Two 100 W motors lie across a robot's forearm and drive the wrist by toothed belts. Each needs a mount that lets a fitter set the belt's tension and then locks the motor.

Datum: the motor's nominal axis, with x along the belt.
- Motor: 40 mm square; pilot 30 mm across and 2.5 mm high; four M3 threads on a 46 mm circle, at 45° to x.
- Forearm: a flat floor with four M4 threads at x ±10, y ±26 mm. The motor hangs through a window in it, 43 mm wide across the belt.
- Room: the recess is 66 mm wide across the belt and 10 mm deep. Its nearest end wall is 23.5 mm from the axis.
- Travel: 2 mm each way along x.
- Load: 45 N in each belt span, 16 mm above the motor's face.
- 3,000 a year, two in each arm.

Belt tension pulls with only 2 × 45 = 90 N, so a flat plate is enough. I laser cut it from 3 mm S235, which takes the motor's 2.5 mm pilot within its thickness, and zinc plate it. No tool is needed.

The outline is 42 × 63 mm with 6 mm corners. At full travel its edge reaches 21 + 2 = 23 mm, half a millimetre short of the end wall. The pilot hole is 30.2 mm, and four 3.4 mm holes take the motor's screws.

The adjustment is in the plate: four slots, 4.5 mm wide, let it slide 2 mm each way over the forearm's fixed threads. They leave 3.25 mm of metal to the long ends. Four M4 screws at roughly 4 kN each hold far more by friction than the belt pulls, so the setting stays where it is locked.

CAD program (FreeCAD, mm):

```python
"""Small motor plate."""

import math
import FreeCAD as App
import Part
from FreeCAD import Vector

CLEARANCE = {3: 3.4, 4: 4.5}
PILOT = 30
BOLT_PCD, BOLT_COUNT, BOLT_M, BOLT_START = 46, 4, 3, 45
PLATE = 3
TENSION = 2  # each way, in the slots of the motor plates


def polar(radius, angle):
    return radius * math.cos(math.radians(angle)), radius * math.sin(math.radians(angle))


def grid(us, vs):
    return [(u, v) for u in us for v in vs]


SMALL_PLATE = (42, 63, 6)  # width, height, corner radius
SMALL_PLATE_SCREWS = grid((-10, 10), (-26, 26))


def hole(d, u, v):
    return Part.makeCylinder(d / 2, PLATE + 2, Vector(u, v, -1))


def slot(width, u, v):
    r = width / 2
    left, right = u - TENSION, u + TENSION
    z = -1
    wire = Part.Wire([
        Part.LineSegment(Vector(left, v - r, z), Vector(right, v - r, z)).toShape(),
        Part.Arc(Vector(right, v - r, z), Vector(right + r, v, z), Vector(right, v + r, z)).toShape(),
        Part.LineSegment(Vector(right, v + r, z), Vector(left, v + r, z)).toShape(),
        Part.Arc(Vector(left, v + r, z), Vector(left - r, v, z), Vector(left, v - r, z)).toShape(),
    ])
    return Part.Face(wire).extrude(Vector(0, 0, PLATE + 2))


width, height, corner = SMALL_PLATE
plate = Part.makeBox(width, height, PLATE, Vector(-width / 2, -height / 2, 0))
uprights = [e for e in plate.Edges if e.BoundBox.ZLength > PLATE / 2]
plate = plate.makeFillet(corner, uprights)

cuts = [hole(PILOT + 0.2, 0, 0)]
for k in range(BOLT_COUNT):
    cuts.append(hole(CLEARANCE[BOLT_M], *polar(BOLT_PCD / 2, BOLT_START + 360 * k / BOLT_COUNT)))
for u, v in SMALL_PLATE_SCREWS:
    cuts.append(slot(CLEARANCE[4], u, v))

result = plate.cut(cuts)
Part.show(result)
```
